Turning on a 3 mm rod (the datum axis), this carrier holds the date type of a self-inking stamp. Four wheels with 4 mm bores fill 22.5 mm along a line 12 mm below the axis and drive rubber bands, whose flat blocks, 3.8 mm long and 2 mm from back to type, must present the type 9.2 mm above it, level under about 25 N; each block has a 0.35 mm rib of 0.9 mm radius behind it. One end is closed by a separate cheek, 2.4 mm thick, with a 1.6 x 3.2 mm hole 4.3 mm up, widened to 3.2 mm square in its outer 0.7 mm, and a 1.9 mm peg, 3.5 mm long, on the wheels' line; at the other a fixed 2.4 mm pin, ending 1.25 mm outside the wheels' room, steers the carrier from 3.4 to 8.75 mm off the axis, with a wall at 2.65 mm. The rod offers a mid-length groove, 1.4 mm wide and 2.4 mm in diameter; 300,000 a year.

Level type under 25 N settles the bridge. A flat 4.8 mm wide and 1.4 mm thick would sag 5FL³/(384EI), about 1.2 mm over 22.5 mm. With a web below, 5.1 mm high in all, it sags about 0.05 mm. Its top lies at 7.2 mm, and a shallow groove along it takes each block's rib and holds the row in line.

Acetal suits a piece that turns on steel and slides on a pin. One moulding makes the cheek, bridge and a 3.8 mm axle, cored from both sides to keep its wall thin. The cheek is 2.4 mm thick at the pivot; its 2.7 mm track leaves a 1.05 mm floor, 0.2 mm clear of the pin.

A finger 1.1 mm thick reaches from the cheek to the middle of the rod. Its nose bends 0.3 mm and snaps into the groove, so the rod needs no clip. At the open end a tenon, staked with heat, and a 2 mm socket hold the other cheek. The tenon is moulded plain, 1.4 x 3 mm, as a 3 mm head couldn't enter the 1.6 mm hole. Its length of 3.45 mm holds the 14.5 mm³ that fill the hole and the head; 1.05 mm of it stands out of the cheek until it is staked.

CAD program (CadQuery, mm):

```python
"""Carrier. The left cheek, the bridge that backs the type, and the axle of the wheels."""

import cadquery as cq

PLAY = 0.2  # of moulded running fits
TYPE_REACH = 9.2  # from the pivot to the printing face
GUIDE_L = 1.4
TRACK_W = 2.7  # for the guide pin
SLOT_W = 3.2  # of the rod's hole
GROOVE_D = 2.4
GROOVE_W = 1.4
GAP_W = 27.8  # between the side walls
AXLE_DROP = 12
WIDE_L, NARROW_L, WHEEL_GAP = 7.4, 3.6, 0.1
BORE_D = 4
SPAN = 2 * WIDE_L + 2 * NARROW_L + 5 * WHEEL_GAP  # between the cheeks
CHEEK_T, CHEEK_TIP_T, CHEEK_W, CHEEK_WAIST, CHEEK_TIP_R = 2.4, 1.8, 9, 3, 3.4
TRACK_FLOOR = GAP_W / 2 - GUIDE_L - PLAY - SPAN / 2
BAND_T = 1.1
RELIEF = 0.9
BLOCK_L = 3.8
DRIVE_R, DRIVE_H = 0.9, 0.35  # a rib behind each block, which clicks into the bridge
BRIDGE_Z = TYPE_REACH - RELIEF - BAND_T
BRIDGE_W, BRIDGE_T, BRIDGE_H, BRIDGE_EDGE = BLOCK_L + 1, 1.4, 5.1, 0.5  # a T in section, whose flat takes one block
CATCH_Z, CATCH_T, CATCH_W, NOSE_W = -1.8, 1.1, 2.4, GROOVE_W - 2 * PLAY  # a finger under the rod, whose nose snaps into its groove
TENON_H, TENON_L, PEG_D, PEG_L = 3, 3.45, 2, 3.5  # the tenon is long enough to fill its hole and the staked head
TENON_Z = BRIDGE_Z - BRIDGE_T - TENON_H / 2


def cheek():
    """The right-hand cheek, with the guide pin's track in its outer face."""
    inner, tip = SPAN / 2, -AXLE_DROP - CHEEK_TIP_R
    plate = (
        cq.Workplane("YZ", origin=(inner, 0, 0))
        .moveTo(-CHEEK_TIP_R, -AXLE_DROP)
        .lineTo(-CHEEK_W / 2, -CHEEK_WAIST)
        .lineTo(-BRIDGE_W / 2 - BRIDGE_EDGE, BRIDGE_Z)
        .lineTo(BRIDGE_W / 2 + BRIDGE_EDGE, BRIDGE_Z)
        .lineTo(CHEEK_W / 2, -CHEEK_WAIST)
        .lineTo(CHEEK_TIP_R, -AXLE_DROP)
        .threePointArc((0, tip), (-CHEEK_TIP_R, -AXLE_DROP))
        .close()
        .extrude(CHEEK_T)
        .edges("|X").edges(">Z").fillet(BRIDGE_EDGE)
    )
    rod_hole = cq.Workplane("YZ", origin=(inner, 0, 0)).circle(SLOT_W / 2).extrude(CHEEK_T)
    taper = (
        cq.Workplane("XZ", origin=(0, CHEEK_W, 0))
        .polyline([(inner + CHEEK_TIP_T, tip), (inner + CHEEK_T + 1, tip),
                   (inner + CHEEK_T + 1, -CHEEK_WAIST), (inner + CHEEK_T, -CHEEK_WAIST)])
        .close()
        .extrude(2 * CHEEK_W)
    )
    track = (
        cq.Workplane(origin=(inner + TRACK_FLOOR, 0, tip - 1))
        .box(CHEEK_T, TRACK_W, -tip + 1, centered=(False, True, False))
    )
    return plate.cut(rod_hole).cut(taper).cut(track)


def plain_tenon():
    """As moulded, it enters the closing cheek's mortise; upset with heat, it fills this and spreads into a sunk head"""
    return (
        cq.Workplane("YZ", origin=(SPAN / 2, 0, TENON_Z))
        .rect(BRIDGE_T, TENON_H)
        .extrude(TENON_L)
    )


bridge = (
    cq.Workplane(origin=(0, 0, BRIDGE_Z - BRIDGE_T))
    .box(SPAN, BRIDGE_W, BRIDGE_T, centered=(True, True, False))
    .edges("|X").edges(">Z").fillet(BRIDGE_EDGE)
)
web = (
    cq.Workplane(origin=(0, 0, BRIDGE_Z - BRIDGE_H))
    .box(SPAN, BRIDGE_T, BRIDGE_H, centered=(True, True, False))
)
# holds the chosen row in line
groove = (
    cq.Workplane("YZ", origin=(-SPAN / 2, 0, BRIDGE_Z + DRIVE_R - DRIVE_H))
    .circle(DRIVE_R)
    .extrude(SPAN)
)
bridge = bridge.union(web).cut(groove)

axle = (
    cq.Workplane("YZ", origin=(-SPAN / 2, 0, -AXLE_DROP))
    .circle((BORE_D - PLAY) / 2)
    .extrude(SPAN)
)

# the catch that keeps the rod in
catch = (
    cq.Workplane("XZ", origin=(0, CATCH_W / 2, 0))
    .polyline([(-SPAN / 2, CATCH_Z - CATCH_T), (NOSE_W / 2, CATCH_Z - CATCH_T),
               (NOSE_W / 2, -GROOVE_D / 2), (-NOSE_W / 2, -GROOVE_D / 2),
               (-NOSE_W / 2, CATCH_Z), (-SPAN / 2, CATCH_Z)])
    .close()
    .extrude(CATCH_W)
)

# the axle is cored from both sides
flute = (
    cq.Workplane("XZ", origin=(-PEG_L / 2 - 0.5, -BRIDGE_T / 2, -AXLE_DROP))
    .slot2D(SPAN - PEG_L - 2, BRIDGE_T)
    .extrude(BORE_D / 2)
)
axle = axle.cut(flute).cut(flute.mirror("XZ"))

# tenon and socket for the closing cheek
socket = (
    cq.Workplane("YZ", origin=(SPAN / 2, 0, -AXLE_DROP))
    .circle(PEG_D / 2)
    .extrude(-(PEG_L + 0.5))
)

carrier = (
    cheek().rotate((0, 0, 0), (0, 0, 1), 180)
    .union(bridge)
    .union(axle.cut(socket))
    .union(catch)
    .union(plain_tenon())
)

result = carrier
```
